- Carries a robot arm's shoulder joint on top of its turning column.
- Datum: where the horizontal shoulder axis (z) crosses the column's axis.
- Column: top face 73 mm below the datum, 66 mm across, 30 mm bore. Five M6 threads on a 44 mm circle, 40° apart, all on the side of negative z.
- Crossed roller bearing 60 × 90 × 13 from z = 9 to 22; shaft seal 65 × 80 × 4 from z = 5 to 9.
- Reducer: seats at z = 28, 110 mm across, eight M5 screws on 100 mm. Its 90 mm spigot enters the ring down to z = 22.5 and clamps the bearing through a 0.5 mm shim.
- Code ring: 94 mm bore, 110 mm outside, 1 mm thick, from z = 5 to 6.
- Guard band: 114 mm inside, eight M4 screws at z = 14, 30° apart over the top.
- The arm swings past below z = 4. There, stay more than 55 mm below the axis.
- Load: 300 N m about the shoulder axis. Outdoors. 60 a year.

The bearing stands to one side of the column, so the piece is an upright ring on an offset foot. I mill it from one block of 6061, foot first, then the ring from both faces. A joint between ring and foot would sit right in the load path.

The ring is 114 mm across and 22 mm thick. One bore takes the bearing, and a 5 mm ledge at z = 9 stops it. Behind the ledge the bore narrows to the seal's 80 mm. A 1 mm raised land centres the code ring.

The foot is 15 mm thick, with a 4 mm spigot in the column's bore. Its top lies 58 mm below the axis, and the screw heads are sunk 6.5 mm, so the arm clears both. The five screws sit where a key can reach them, beside the ring. At 300 N m, tilting on the foot's edge, the most loaded one takes about 2.4 kN, which an M6 carries easily.

The model, in CadQuery:

```python
"""Shoulder head."""

import math
import cadquery as cq

JOINT_SEAL = (65, 80, 4)
COLUMN_D = 66
COLUMN_TOP = 340
COLUMN_BORE = 30
COLUMN_PCD = 44
SHOULDER_Z = 413
DRUM_D = 114
HEAD_RING = (6, 28)
HEAD_FOOT = 15
REDUCER_PCD = 100
OUTPUT_Z = (9, 22)
CODE_R = 51  # the track of the shoulder's code ring
GUARD_SCREW_Z = 14
GUARD_ANGLES = range(-15, 196, 30)
PITCH = {3: 0.5, 4: 0.7, 5: 0.8, 6: 1, 8: 1.25, 10: 1.5, 12: 1.75}
CLEAR = {3: 3.4, 4: 4.5, 5: 5.5, 6: 6.6, 8: 9, 10: 11}  # ISO 273
BEARINGS = {"6001": (12, 28, 8), "6903": (17, 30, 7), "6008": (40, 68, 15), "6806": (30, 42, 7), "6809": (45, 58, 7), "6810": (50, 65, 7),
            "6803": (17, 26, 5), "7000": (10, 26, 8), "7001": (12, 28, 8), "7002": (15, 32, 9), "7003": (17, 35, 10), "RB6013": (60, 90, 13)}
TIGHT = 0.006


def polar(r, angle, centre=(0, 0)):
    return centre[0] + r * math.cos(math.radians(angle)), centre[1] + r * math.sin(math.radians(angle))


def circle_of(pcd, count, start=0, centre=(0, 0)):
    return [polar(pcd / 2, start + 360 * k / count, centre) for k in range(count)]


def tap(plane, points, d, depth):
    """A thread, plain at its major diameter; a blind one is drilled three pitches deeper."""
    pitch = PITCH[d]
    core = round(d - pitch + 0.01, 1)
    thread = cq.Workplane(plane).pushPoints(points).circle(d / 2).extrude(-depth)
    drilled = cq.Workplane(plane).pushPoints(points).circle(core / 2).extrude(-(depth + 3 * pitch))
    return thread.union(drilled)


(a, b), foot = HEAD_RING, COLUMN_TOP - SHOULDER_Z
neck = foot + HEAD_FOOT
lead = 0.5

# the drum, with flanks that run tangentially down to the foot
flank = math.degrees(math.atan2(neck, COLUMN_D / 2) + math.acos(DRUM_D / 2 / math.hypot(COLUMN_D / 2, neck)))
tx, ty = polar(DRUM_D / 2, flank)
part = (
    cq.Workplane("XY", origin=(0, 0, a))
    .moveTo(-COLUMN_D / 2, neck)
    .lineTo(COLUMN_D / 2, neck)
    .lineTo(tx, ty)
    .threePointArc((0, DRUM_D / 2), (-tx, ty))
    .close()
    .extrude(b - a)
)
part = part.union(cq.Workplane("ZX", origin=(0, foot, 0)).circle(COLUMN_D / 2).extrude(HEAD_FOOT))
part = part.union(cq.Workplane("ZX", origin=(0, foot - 4, 0)).circle((COLUMN_BORE - 0.04) / 2).extrude(4))
part = part.union(cq.Workplane("XY", origin=(0, 0, a - 1)).circle(CODE_R - 4).extrude(1))  # centres the code ring

# bored seats of the bearing and the seal, with their lead-ins
bearing_r, seal_r = BEARINGS["RB6013"][1] / 2 - TIGHT, JOINT_SEAL[1] / 2
shelf = OUTPUT_Z[0]
seats = (
    cq.Workplane("XZ")
    .polyline([
        (0, b), (bearing_r + lead, b), (bearing_r, b - lead), (bearing_r, shelf),
        (seal_r + lead, shelf), (seal_r, shelf - lead), (seal_r, shelf - JOINT_SEAL[2]), (0, shelf - JOINT_SEAL[2]),
    ])
    .close()
    .revolve(360, (0, 0, 0), (0, 1, 0))
)
part = part.cut(seats)

# reducer and guard screws
part = part.cut(tap(cq.Plane.named("XY", origin=(0, 0, b)), circle_of(REDUCER_PCD, 8, 22.5), 5, 12.5))
for angle in GUARD_ANGLES:
    side = cq.Plane(origin=(*polar(DRUM_D / 2, angle), GUARD_SCREW_Z), xDir=(0, 0, 1), normal=(*polar(1, angle), 0))
    part = part.cut(tap(side, [(0, 0)], 4, 7.5))

# counterbored screws into the column
head_screws = circle_of(COLUMN_PCD, 9, 100)[:5]
part = part.cut(cq.Workplane("ZX", origin=(0, neck, 0)).pushPoints(head_screws).circle(11 / 2).extrude(-6.5))
part = part.cut(cq.Workplane("ZX", origin=(0, foot, 0)).pushPoints(head_screws).circle(CLEAR[6] / 2).extrude(HEAD_FOOT - 6.5))

result = part
```
